A finger guard on a clay hopper's mouth swings aside on this lug, which also holds the stop screw and the safety sensor that watches the guard. With the mouth's middle as datum, x along it and y across, the mouth's ring has a straight side at y = 45 mm, 95 mm long including 3 mm corner radii, its wall is 1.5 mm thick, and its top is level with the guard's underside; on the line y = 57 the guard needs an M5 pivot screw at x = 34, an M4 stop screw at x = 16 and an M12 × 1 sensor with a lock nut 17 mm across flats at x = −33. A hand may press 50 N on the open guard, whose far corner is 130 mm from the pivot and which reaches 60 mm out from the ring's side; 60 a year, washed daily.

All three fittings stand on one line, so a flat strip of stainless 304 welded to the ring is enough. It is cut by laser from 5 mm plate, and the three holes are then tapped straight through. Five millimetres gives five turns of the sensor's fine thread, and its lock nut holds the setting.

The lug is 89 mm long, exactly the straight part of the ring's side, which gives the longest weld. It is 24 mm wide. That puts the threads in the middle, with 12 mm to the ring for the lock nut, whose corners reach under 10.

The hand's 50 N can act no further than 130 + 12 = 142 mm from the weld, so it makes 7 N m at most. Over 89 × 5² / 6 = 371 mm³ that is 19 MPa. The ring's wall is the weaker place, with 89 × 1.5² / 6 = 33 mm³. The open guard reaches only 60 mm out from it, so the hand bends it with 50 × 60 = 3000 N mm, which is 90 MPa. If only the half of its length next to the pivot carried that, it would be 180 MPa, still under the 210 MPa at which 304 yields. The outer corners are rounded to 8 mm, because hands pass them.

The model, in CadQuery:

```python
"""Grid lug: x and y from the mouth's middle, z up from the lug's underside, which lies 5 below the ring's top."""

import cadquery as cq

CHUTE = (90, 50, 1.5)
HINGE_X = 34
HINGE_Y = 57
SENSOR_X = -33
GRID_LUG = (89, 24, 5)
GRID_STOP_R = 18
PIVOT_TAP, GRID_STOP_TAP, SENSOR_TAP = 5, 4, 12

result = (
    cq.Workplane("XY", origin=(0, CHUTE[0] / 2, 0))
    .box(*GRID_LUG, centered=(True, False, False))
    .edges("|Z and >Y")
    .fillet(8)
    .faces(">Z")
    .workplane(origin=(0, HINGE_Y, 0))
    .moveTo(HINGE_X, 0)
    .hole(PIVOT_TAP)
    .moveTo(HINGE_X - GRID_STOP_R, 0)
    .hole(GRID_STOP_TAP)
    .moveTo(SENSOR_X, 0)
    .hole(SENSOR_TAP)
)
```
